This shaft turns the horn of a thin wing servo and tells the position sensor where it is. Dimensions run rearward from the case's front face.

A ball bearing of 4 mm bore sits at 1 to 3 mm, a bronze bush of 2 mm bore at 10.65 to 12.65 mm. The driving pinion, 9 teeth, module 0.3, tip diameter 3.45 mm, lies 4.65 mm to one side from 3.2 to 6.4 mm; the reduction is 2.44. From 6.4 to 10.4 mm other wheels pass 1.42 mm from the axis on that side. The case leaves a 7.2 mm round passage for the wheel.

The horn needs the standard 25-tooth, 4 mm micro spline ahead of the case, and an M2 x 4 screw. The sensor's rotor, at 13.35 to 15.55 mm, has a 2 mm hole with a flat 0.68 mm from the axis. Case ribs beyond 2.15 mm radius, from 7 mm back and 0.4 mm off the axis, must stop it at 90 degrees each way.

Stall torque 0.22 N m. 20,000 a year.

One steel piece does five jobs here: spline, wheel, bearing journals, stop and sensor drive. A joint between any two would add play, so I mould it whole in 16MnCr5 by metal injection. It is then tapped M2, hardened at the wheel and lug, and ground at both journals, 3.995 and 1.99 mm, which slide into their bearings.

The wheel has 22 teeth, a 6.96 mm tip diameter and a 2.8 mm face. At stall the teeth carry 0.22 / 0.0033 = 67 N. A 4.6 mm collar bears on the ball bearing's inner ring, and the tail's shoulder bears on the bush, with 0.1 mm of end play between them.

The tail is 2.6 mm thick, so the passing wheels clear it by 0.12 mm. The stop lug points away from them. It is 0.8 mm thick and reaches 3.15 mm from the axis, and the ribs take 84 N at a mean radius of 2.65 mm. The rear end has a flat 0.7 mm from the axis, a tight fit in the rotor.

CAD program (CadQuery, mm):

```python
"""Output gear. Its origin is the wheel's rear face, 6 mm behind the case's front face; z points forward to the horn, the stop lug and the flat point to +x. With stock on the journals it is the blank, which has no hole."""

import math
import cadquery as cq

DRAFT = 0.5
LEAD_IN, FLARE = 0.3, 0.12  # length and flare of the chamfer that leads into the ball bearing; both ends of the shaft take 45 degrees
MESHES = [(0.2, 9, 31, 0.6), (0.2, 10, 31, 0.7), (0.2, 11, 30, 0.8), (0.2, 10, 31, 1.7), (0.3, 9, 22, 2.8)]
PRESSURE_ANGLE, TIP_CLEARANCE, ROOT_FILLET = 20, 0.25, 0.4  # degrees; in modules
SHIFTS = [0.35, 0.35, 0.35, 0.35, 0.3]  # pinions are shifted out, wheels in
TIPS = [(2.3, 6.44), (2.5, 6.46), (2.7, 6.28), (2.5, 6.46), (3.45, 6.96)]  # pinion and wheel: contact ratios of 1.3 to 1.4
BACKLASH = [0.04, 0.03, 0.03, 0.015, 0.015]  # off the wheels' teeth; with the play in the bores, 0.9 degrees at the horn
CENTRES = [module * (pinion + wheel) / 2 for module, pinion, wheel, _ in MESHES]
LEVEL_GAP = 0.4
BEARING = (4, 7, 2)
BUSH = (2, 4, 2)
BEARING_Y = 1.0
COLLAR_D, COLLAR_L = 4.6, 0.2
COVER_BOSS_Y = BEARING_Y + BEARING[2]
WHEEL_Y = [COVER_BOSS_Y + COLLAR_L + sum(face for *_, face in MESHES[k:]) + LEVEL_GAP * (4 - k) for k in range(5)]
BUSH_Y = 10.65
SPLINE_TEETH, SPLINE_D, SPLINE_ROOT_D, SPLINE_END_Y, SPLINE_START_Y = 25, 3.9, 3.45, -3.6, 0.6
TAIL_D, TAIL_END_Y, TAIL_FLAT, FLAT_Y = 2.6, 15.5, 0.7, 12.9
SHAFT_PLAY = 0.1  # endways: the collar bears on the ball bearing, the tail's shoulder on the bush
FRONT_JOURNAL_D, REAR_JOURNAL_D = BEARING[0] - 0.005, BUSH[0] - 0.01  # both slide in
STOP_LUG_R, STOP_LUG_L, STOP_LUG_T = 3.15, 4, 0.8  # it meets a rib after 90 degrees either way
THREAD_D, THREAD_PITCH, THREAD_DEPTH, TAP_DRILL_DEPTH = 2, 0.4, 4, 5.2  # M2
SLOPE = math.tan(math.radians(DRAFT))


def polar(r, degrees):
    return r * math.cos(math.radians(degrees)), r * math.sin(math.radians(degrees))


def gear_body(module, teeth, shift, tip_r, root_r, width, thinning=0.0):
    """Involute teeth with filleted roots, the first on +x."""
    pressure = math.radians(PRESSURE_ANGLE)
    pitch_r = module * teeth / 2
    base_r = pitch_r * math.cos(pressure)
    foot_r = max(base_r, root_r + 1.2 * ROOT_FILLET * module)
    thickness = module * (math.pi / 2 + 2 * shift * math.tan(pressure)) - thinning

    def involute(r):
        angle = math.acos(min(base_r / r, 1))
        return math.tan(angle) - angle

    def half(r):
        return math.degrees(thickness / (2 * pitch_r) + involute(pitch_r) - involute(r))

    step = 360 / teeth
    flank = [foot_r + (tip_r - foot_r) * share for share in (0, 0.1, 0.25, 0.45, 0.7, 1)]
    outline = cq.Workplane("XY").moveTo(*polar(root_r, -half(foot_r)))
    for k in range(teeth):
        at = k * step
        outline = (
            outline.lineTo(*polar(foot_r, at - half(foot_r)))
            .spline([polar(r, at - half(r)) for r in flank[1:]], includeCurrent=True)
            .threePointArc(polar(tip_r, at), polar(tip_r, at + half(tip_r)))
            .spline([polar(r, at + half(r)) for r in flank[-2::-1]], includeCurrent=True)
            .lineTo(*polar(root_r, at + half(foot_r)))
            .threePointArc(polar(root_r, at + step / 2), polar(root_r, at + step - half(foot_r)))
        )
    return (
        outline.close()
        .extrude(width)
        .edges("|Z")
        .filter(lambda e: math.hypot(e.Center().x, e.Center().y) < root_r + 0.01)
        .fillet(ROOT_FILLET * module)
    )


def pinion_tip_r(mesh):
    return TIPS[mesh][0] / 2


def wheel_tip_r(mesh):
    return TIPS[mesh][1] / 2


def wheel_body(mesh):
    module, _, teeth, width = MESHES[mesh]
    root_r = CENTRES[mesh] - pinion_tip_r(mesh) - TIP_CLEARANCE * module
    return gear_body(module, teeth, -SHIFTS[mesh], wheel_tip_r(mesh), root_r, width, BACKLASH[mesh])


def spline_outline():
    step = 360 / SPLINE_TEETH
    tooth = [(SPLINE_ROOT_D, -0.37), (SPLINE_D, -0.13), (SPLINE_D, 0.13), (SPLINE_ROOT_D, 0.37)]  # diameter, share of a pitch
    points = [polar(d / 2, (k + share) * step) for k in range(SPLINE_TEETH) for d, share in tooth]
    return cq.Workplane("XY").polyline(points).close()


stock = 0.0

z = lambda y: WHEEL_Y[4] - y
journal_r, tail_l = FRONT_JOURNAL_D / 2 + stock, -z(BUSH_Y - SHAFT_PLAY)
rear_r, end_chamfer = REAR_JOURNAL_D / 2 + stock, LEAD_IN + stock

end_r = SPLINE_D / 2 - LEAD_IN
end_cone = cq.Solid.makeCone(end_r + z(SPLINE_END_Y), end_r, z(SPLINE_END_Y))
spline = spline_outline().extrude(z(SPLINE_END_Y)).intersect(cq.Workplane(obj=end_cone))  # chamfers the spline's end

shaft = (
    cq.Workplane("XZ")
    .polyline([
        (0, z(TAIL_END_Y)),
        (rear_r - end_chamfer, z(TAIL_END_Y)),
        (rear_r, z(TAIL_END_Y) + end_chamfer),
        (rear_r, -tail_l),
        (TAIL_D / 2 - SLOPE * tail_l, -tail_l),
        (TAIL_D / 2, 0),
        (COLLAR_D / 2, 0),
        (COLLAR_D / 2, z(COVER_BOSS_Y)),
        (journal_r, z(COVER_BOSS_Y)),
        (journal_r, z(SPLINE_START_Y + LEAD_IN)),
        (FRONT_JOURNAL_D / 2 - FLARE, z(SPLINE_START_Y)),  # leads into the ball bearing
        (0, z(SPLINE_START_Y)),
    ])
    .close()
    .revolve(360, (0, 0), (0, 1))
)

stop_lug = (
    cq.Workplane("XY")
    .moveTo(STOP_LUG_R / 2, 0)
    .rect(STOP_LUG_R, STOP_LUG_T)
    .extrude(-STOP_LUG_L, taper=DRAFT)
)

flat = cq.Workplane("XY", origin=(TAIL_FLAT, 0, z(TAIL_END_Y))).box(
    TAIL_D, TAIL_D, TAIL_END_Y - FLAT_Y, centered=(False, True, False)
)  # turns the potentiometer

gear = spline.union(wheel_body(4)).union(shaft).union(stop_lug).cut(flat)
if not stock:
    gear = (
        gear.faces(">Z")
        .workplane(origin=(0, 0, 0))
        .cboreHole(THREAD_D - THREAD_PITCH, THREAD_D, THREAD_DEPTH, TAP_DRILL_DEPTH)
    )

result = gear
```
